Please design the long slat for the front layer of an expanding coat rack. It carries three pegs, and the rack's lattice bends it.

Measured along its middle line from one end peg, the pegs stand at 0, 175 and 350 mm. Each has a round tenon, 9.4 mm in diameter and 7.1 mm long, behind an 11 mm shoulder that sits on the slat's front face. The peg must never rock or spin under 50 N at its tip, 18 mm out. A wave washer, 9 mm across and 0.6 mm high as fitted, lies on the tenon's inner end. It has to stay centred and stand 0.2 mm out of the slat's back, where the next layer slides past.

The middle peg's section also sees 13.3 N m in the slat's plane. Keep within 22 mm of width, and within 18 mm beyond the end pegs, where a screwdriver must pass. Indoor use, with dry winters and damp coats; 100,000 a year.

The tenon and the washer together set the thickness: 7.1 + 0.6 − 0.2 = 7.5 mm. One plain 9.5 mm through hole per peg then does two jobs. It takes the tenon with 0.1 mm for glue, and its last 0.4 mm centres the washer, so no second bore is needed.

The hole sits on the middle line, where it costs least strength. In a 20 mm wide slat it leaves 5.25 mm on each side and a modulus of 438 mm³, so 13.3 N m gives 30 MPa. Laminated bamboo, grain lengthwise, stands about 85 MPa.

The half-round ends lie 15 mm beyond the end pegs, which leaves 10 mm of material past the hole and keeps the driver's path clear. Outer edges are rounded to 1 mm.

The slat is sawn from moulded stock, then drilled from one zero with backing under the drill, to keep the holes' edges clean. Varnish waits until the pegs are glued in.

The model, in CadQuery:

```python
"""Long front slat."""

import cadquery as cq

SCREW_D = 4
HEAD_D, SINK_ANGLE, SUNK = 2 * SCREW_D, 90, 0.3  # the heads stay off the wall
SINK_D = HEAD_D + 2 * SUNK
PITCH = 175
SLAT_W, SLAT_T, EDGE_R = 20, 7.5, 1
OVERHANG = 15  # from the end pivot to the slat's tip
LONG = 3
PIVOT_HOLE, MORTISE_D = SCREW_D + 0.3, 9.5  # through the rear and the front slats
pivots = LONG
rear = False

span = (pivots - 1) * PITCH
body = (
    cq.Workplane("XY")
    .center(span / 2, 0)
    .slot2D(span + 2 * OVERHANG, SLAT_W)
    .extrude(-SLAT_T)
    .faces("|Z")
    .edges()
    .fillet(EDGE_R)
)
holes = body.copyWorkplane(cq.Workplane("XY")).pushPoints(
    [(i * PITCH, 0) for i in range(pivots)]
)
if rear:
    body = holes.cskHole(PIVOT_HOLE, SINK_D, SINK_ANGLE)
else:
    body = holes.hole(MORTISE_D)

result = body
```
